- Corner post of a welded frame that stands on a robot's deck and carries its top deck.
- Datum: the deck's surface at the post's centre. The top deck's underside is at 474.
- Sills 40 mm square lie on the deck and meet the post's side; beams 40 mm square meet it on two sides with their tops at 474. On the rear pair, a beam 40 wide and 30 high also runs backwards from the top.
- All joints are permanent and flush outside.
- Load: people lean on the top with 300 N sideways, shared by four posts.
- Batteries are hoisted out between the posts, so no bracing may cross the opening.
- Painted, indoors. Four a year.

Without bracing the post must resist sway by bending. Taken as a plain cantilever, its share is 75 N × 474 mm = 36 N m. Box section of 40 × 40 × 3 has a section modulus of about 4,800 mm³, so the stress is near 7.5 MPa.

Strength would allow less. The size follows the beams: with 40 mm faces they meet flush, and a 3 mm wall is easy to MIG-weld on several sides without burning through.

The piece is S235 tube sawn square at 474, with no holes. Both ends stay open, so welding gas escapes without a vent. The deck and the top deck cover the ends.

CAD program (FreeCAD, mm):

```python
"""Post, lying along x about its middle. DECK_Z and FRAME_TOP are heights above the floor."""

import math

import FreeCAD as App
import Part
from FreeCAD import Vector

DECK_Z = 286
TUBE, TUBE_WALL, TUBE_R = 40, 3, 5
FRAME_TOP = 760


def rounded_bar(length, w, h, r):
    """Along x, about its middle."""
    y, z = w / 2, h / 2
    k = r * (1 - math.sqrt(0.5))
    x = -length / 2

    def p(a, b):
        return Vector(x, a, b)

    edges = [
        Part.LineSegment(p(-y + r, -z), p(y - r, -z)),
        Part.Arc(p(y - r, -z), p(y - k, -z + k), p(y, -z + r)),
        Part.LineSegment(p(y, -z + r), p(y, z - r)),
        Part.Arc(p(y, z - r), p(y - k, z - k), p(y - r, z)),
        Part.LineSegment(p(y - r, z), p(-y + r, z)),
        Part.Arc(p(-y + r, z), p(-y + k, z - k), p(-y, z - r)),
        Part.LineSegment(p(-y, z - r), p(-y, -z + r)),
        Part.Arc(p(-y, -z + r), p(-y + k, -z + k), p(-y + r, -z)),
    ]
    wire = Part.Wire([e.toShape() for e in edges])
    return Part.Face(wire).extrude(Vector(length, 0, 0))


def box_tube(length, w=TUBE, h=TUBE, wall=TUBE_WALL, r=TUBE_R):
    """Along x, about its middle."""
    outer = rounded_bar(length, w, h, r)
    inner = rounded_bar(length, w - 2 * wall, h - 2 * wall, r - wall)
    return outer.cut(inner)


result = box_tube(FRAME_TOP - DECK_Z)
Part.show(result)
```
